- Ties four posts together at the top of a robot's tower, and carries the mist unit and electronics. Datum: the tower's axis, x forward, y left, in mm.
- Posts below and head pillars above: radius 158, at 45 degrees and each quarter turn, M5 studs.
- Rolled shell, slid down over it: bore radius 208.5, weld at 160 degrees. Panes inside it reach in to radius 204.5: 78 wide at 0 degrees, 134 at 90 and 270.
- Mist chamber: body radius 88; flange with eight M4 screws at radius 99, from 22.5 degrees.
- Grommets for 5 mm panels: 40 hole at (-127, 0); 20 holes at (±127, 93), (127, -93). An 8 pipe passes at (-134, 58).
- M4: seam ring, six at radius 198 from 30 degrees; (±56, -146); (137, ±25); speaker, radius 170 at 202.5 degrees, 33 each side.
- M3: (±70, 121), (±50, 179); radars, radius 177 at the posts' bearings, 19 each side.
- Chamber: 25 N. 200 a year.

The posts and the head's pillars share the same four points, so the head's weight goes straight through and the plate only has to carry the mist unit and the electronics. Strength doesn't set its thickness. The grommets want a 5 mm panel, and 5 mm also gives the M4 threads 1.25 diameters. So I use 5 mm 5052 aluminium, laser cut and tapped, with no loose nuts.

The edge needs more thought. A rolled shell isn't quite round, and a close disc would jam in it. The disc has a radius of 207 mm, and only four small lands, at 24 degrees and each quarter turn, reach out to 208.2. They miss the weld and the panes. Where the panes slide past, the edge drops back to 204.

The middle is cut out to 186 mm across. The chamber drops through it, and 4 mm of metal remains inside the flange's threads.

CAD program (CadQuery, mm):

```python
"""Top plate."""

import math
import cadquery as cq

BODY_R = 210
BODY_T = 1.5
BODY_IN = BODY_R - BODY_T
CORNERS = (45, 135, 225, 315)  # bearings of the posts
SIDES = (90, 270)  # bearings of the shell's two side panes
SIDE_WINDOW = (116, 400, 10)
CAMERA_WINDOW = (60, 60, 3)
PANE_T, PANE_LAP, PANE_BOND = 3, 9, 1
PANE_R = BODY_IN - PANE_BOND
PIPE_D = 32
CLEAR = {3: 3.4, 4: 4.5, 5: 5.5, 6: 6.6, 8: 9}  # clearance holes, ISO 273 medium
TOWER_T = 5
TOWER_R = BODY_IN - 1.5
LANDS, LAND_R, LAND_PLAY = (24, 114, 204, 294), 15, 0.3  # the rolled shell bears on four lands of the plate, clear of its weld and its panes
TOWER_POST_R, SEAM_BOLT_R = 158, 198
TRUNK_X = 127
TRUNK_Y = 93
GROMMET_HOLE = 20
HEAD_SOCKET_X = 137
HEAD_SOCKET_PITCH = 50
FILLER_X = -127
DOWNPIPE_AT = (-134, 58)
FEED_D = 8
SEAL_T = 4
FLANGE_BOLT_R = 99
CHAMBER_HOLE_R = 93
TOWER_BOARD_AT = (0, 151)
TOWER_BOARD_HOLES = [(-70, -30), (70, -30), (-50, 28), (50, 28)]
RADAR_R, RADAR_PITCH, SPEAKER_AT, SPEAKER_PITCH, CONVERTER_Y, CONVERTER_PITCH = 177, 38, (202.5, 170), 66, -146, 112


def sin(degrees):
    return math.sin(math.radians(degrees))


def cos(degrees):
    return math.cos(math.radians(degrees))


def polar(radius, bearing, across=0):
    """The point at that radius and bearing, shifted sideways by across."""
    return (radius * cos(bearing) - across * sin(bearing), radius * sin(bearing) + across * cos(bearing))


def mirrored(x, y):
    """A point on the left, and its like on the right."""
    return [(x, y), (x, -y)]


TOWER_POSTS = [(TOWER_BOARD_AT[0] + x, TOWER_BOARD_AT[1] + y) for x, y in TOWER_BOARD_HOLES]
SEAM_HOLES = [polar(SEAM_BOLT_R, bearing) for bearing in range(30, 360, 60)]
TOWER_POST_POINTS = [polar(TOWER_POST_R, bearing) for bearing in CORNERS]
HEAD_SOCKET_HOLES = mirrored(HEAD_SOCKET_X, HEAD_SOCKET_PITCH / 2)
FLANGE_HOLES = [polar(FLANGE_BOLT_R, 22.5 + 45 * k) for k in range(8)]
RADAR_HOLES = [polar(RADAR_R, bearing, side * RADAR_PITCH / 2) for bearing in CORNERS for side in (-1, 1)]
SPEAKER_HOLES = [polar(SPEAKER_AT[1], SPEAKER_AT[0], side * SPEAKER_PITCH / 2) for side in (-1, 1)]
CONVERTER_HOLES = [(side * CONVERTER_PITCH / 2, CONVERTER_Y) for side in (-1, 1)]
TOP_WAYS = [(-TRUNK_X, TRUNK_Y), (TRUNK_X, TRUNK_Y), (TRUNK_X, -TRUNK_Y)]


def tower_disc():
    lands = [polar(BODY_IN - LAND_PLAY - LAND_R, bearing) for bearing in LANDS]
    return (
        cq.Workplane("XY")
        .circle(TOWER_R)
        .extrude(TOWER_T)
        .union(cq.Workplane("XY").pushPoints(lands).circle(LAND_R).extrude(TOWER_T))
    )


plate = tower_disc()
for bearing, window in ((0, CAMERA_WINDOW), *[(side, SIDE_WINDOW) for side in SIDES]):  # the panes pass here as the shell comes down
    plate = plate.cut(
        cq.Workplane("XY")
        .center(BODY_R, 0)
        .rect(40, window[0] + 2 * PANE_LAP + 4)
        .extrude(TOWER_T)
        .rotate((0, 0, 0), (0, 0, 1), bearing)
    )
plate = plate.union(cq.Workplane("XY").circle(PANE_R - PANE_T - 0.5).extrude(TOWER_T))

for diameter, holes in ((2 * CHAMBER_HOLE_R, [(0, 0)]), (PIPE_D + 2 * SEAL_T, [(FILLER_X, 0)]), (CLEAR[5], TOWER_POST_POINTS), (GROMMET_HOLE, TOP_WAYS),
                        (FEED_D + 2, [DOWNPIPE_AT]), (4, FLANGE_HOLES + SEAM_HOLES + SPEAKER_HOLES + CONVERTER_HOLES + HEAD_SOCKET_HOLES), (3, RADAR_HOLES + TOWER_POSTS)):
    plate = plate.cut(cq.Workplane("XY").pushPoints(holes).circle(diameter / 2).extrude(TOWER_T))

result = plate
```
